This plate closes the cabinet frame of a delivery robot and carries its head. Datum: robot axis and plate underside; mm.
- Uprights below: M6, 150.8 to each side, 45 ahead and 100 behind.
- Head bracket above: M4 from below, 166 to each side, 10 and 66 behind.
- Front shell: 160 to each side, 120 ahead, 22 up, driven from inside. Rear shell: M4 from outside, 112 to each side, 160 behind, 32 up.
- Two loudspeakers facing back: 76 to each side, 160 behind, 40 up; cut-out 37, M3 on a 33 square.
- Circuit board: holes on 110 × 70, centred 20 ahead.
- Grommet holes of 25: one 182 behind, two 160 to each side and 80 ahead.
- At their side seams the shells' inner faces lie 207 out, and may give 3 when pressed.
- Load: 100 N sideways, 150 above the plate.
- Yearly need: 1,000.

Everything here hangs on one level plate or on upright faces at its edge, which suits laser-cut and bent sheet. I use 3.04 mm aluminium: it is light this high up, and thick enough to tap. The speakers' M3 screws get six turns of thread straight in the metal, so they need no nuts.

Each rear flange is 72 mm wide and 64 mm high. It carries a speaker and, beside it, a press-nut hole for the rear shell, whose screw comes from outside. The two front tabs are 24 mm wide with plain 4.5 mm holes.

The plate widens to 205 mm at each side. That leaves 2 mm to the shells, so a pressed seam soon meets a firm edge. At the back a tongue runs to 206 mm round the cable grommet. A push on the head gives 100 × 150 / 332 = 45 N on each side's bracket screws, which is little for two M4.

CAD program (CadQuery, mm):

```python
"""Top deck."""

import cadquery as cq

STEEL_PLATE = 4.76
THICK = 3.04
SHEET = 2.28
BAR = 19.05
WALL = 3
M4_CLEAR = 4.5
M6_CLEAR = 6.6
PRESS_NUTS = {3: (4.2, 6.3, 1.5), 4: (5.4, 7.9, 2), 6: (8.7, 11, 4)}  # thread: hole, body, height
STANDOFF_D = 4.2
GROMMET_HOLE = 25
COLUMN_Z = 296  # lower edge of the column that the two shells form, above the ground
COLUMN_ROWS = [(COLUMN_Z, 228, 228, 228, 2), (980, 205, 192, 220, 2.42)]  # z, half width, front, rear, fullness of the front
CASTOR_H = 70
PLATE_Z = CASTOR_H + BAR
PLATE_TOP = PLATE_Z + STEEL_PLATE
POST_L = 185
DECK_Z = PLATE_TOP + POST_L
DECK_TOP = DECK_Z + THICK
SPACER_L = 15
TRUNK_Y = 182
FLOOR_Z = DECK_TOP + SPACER_L
FLOOR_TOP = FLOOR_Z + THICK
UPRIGHT_L = 530
UPRIGHT_YS = (-45, 100)
TOP_Z = FLOOR_TOP + UPRIGHT_L
TOP_TOP = TOP_Z + THICK
WALL_X = 139
WALL_OUT = WALL_X + SHEET
UPRIGHT_X = WALL_OUT + BAR / 2
TAB_W = 24
FRONT_TABS = [(168, -128, 320), (160, -120, 852)]  # x, y of the tab's face, z of the screw: floor, then top deck
REAR_TABS = [(110, 183, 320), (112, 160, 862)]
SPEAKER_X, SPEAKER_Z, SPEAKER_W, SPEAKER_CUT, SPEAKER_HOLES = 76, 870, 40, 37, 33
SIDE_GROMMET = (160, -80)
CABINET_HOLES = (110, 70)
CABINET_BOARD_Y = -20
BRACKET_SCREW_X = 166
BRACKET_SCREW_YS = (10, 66)
Y, Z = cq.Vector(0, 1, 0), cq.Vector(0, 0, 1)
SIDES = (-1, 1)


def across(y, x=0, z=0):
    """An upright plane at y, seen from the front."""
    return cq.Workplane("XZ", origin=(x, y, z))


def flange(at, way, width, height, t):
    """A flange bent up from a plate on z = 0. at: the middle of its outer face."""
    return (
        cq.Workplane(cq.Plane(origin=at, xDir=way, normal=way.cross(Z)))
        .moveTo(-3 * t, 0)
        .lineTo(-2 * t, 0)
        .tangentArcPoint((0, 2 * t), relative=False)
        .lineTo(0, height)
        .lineTo(-t, height)
        .lineTo(-t, 2 * t)
        .tangentArcPoint((-2 * t, t), relative=False)
        .lineTo(-3 * t, t)
        .close()
        .extrude(width / 2, both=True)
    )


def column_half(z):
    (z0, half0, *_), (z1, half1, *_) = COLUMN_ROWS
    return half0 + (half1 - half0) * (z - z0) / (z1 - z0)


NUT_HOLE = PRESS_NUTS[4][0]
UPRIGHTS = [(s * UPRIGHT_X, y) for y in UPRIGHT_YS for s in SIDES]
TOP_GROMMETS = [(0, TRUNK_Y), *[(s * SIDE_GROMMET[0], SIDE_GROMMET[1]) for s in SIDES]]
BRACKET_FEET = [(s * BRACKET_SCREW_X, y) for y in BRACKET_SCREW_YS for s in SIDES]


def both_sides(half):
    return half + [(-x, y) for x, y in half[::-1]]


(fx, fy, fz), (rx, ry, rz) = FRONT_TABS[1], REAR_TABS[1]
bend, tab = 2 * THICK, TAB_W / 2
near, far = SPEAKER_X - SPEAKER_W / 2 - 4, rx + tab
edge = column_half(TOP_TOP) - WALL - 2  # it backs the shells' seam
part = (
    cq.Workplane("XY")
    .polyline(both_sides([(fx + tab, fy + bend), (190, -58), (edge, -20), (edge, 20), (190, 66), (166, 115), (far, ry - bend), (36, ry - bend), (22, TRUNK_Y + 24)]))
    .close()
    .pushPoints(UPRIGHTS)
    .circle(M6_CLEAR / 2)
    .pushPoints(BRACKET_FEET)
    .circle(M4_CLEAR / 2)
    .pushPoints(TOP_GROMMETS)
    .circle(GROMMET_HOLE / 2)
    .center(0, CABINET_BOARD_Y)
    .rarray(*CABINET_HOLES, 2, 2)
    .circle(STANDOFF_D / 2)
    .extrude(THICK)
)
for s in SIDES:
    part = part.union(flange((s * fx, fy, 0), -Y, TAB_W, fz - TOP_Z + 9, THICK))
    part = part.union(flange((s * (near + far) / 2, ry, 0), Y, far - near, SPEAKER_Z - TOP_Z + SPEAKER_W / 2 + 4, THICK))
    part = part.cut(across(fy, s * fx, fz - TOP_Z).circle(M4_CLEAR / 2).extrude(-THICK))
    part = part.cut(across(ry, s * rx, rz - TOP_Z).circle(NUT_HOLE / 2).extrude(THICK))
    speaker = across(ry, s * SPEAKER_X, SPEAKER_Z - TOP_Z)
    part = part.cut(speaker.circle(SPEAKER_CUT / 2).rarray(SPEAKER_HOLES, SPEAKER_HOLES, 2, 2).circle(3 / 2).extrude(THICK))

result = part
```
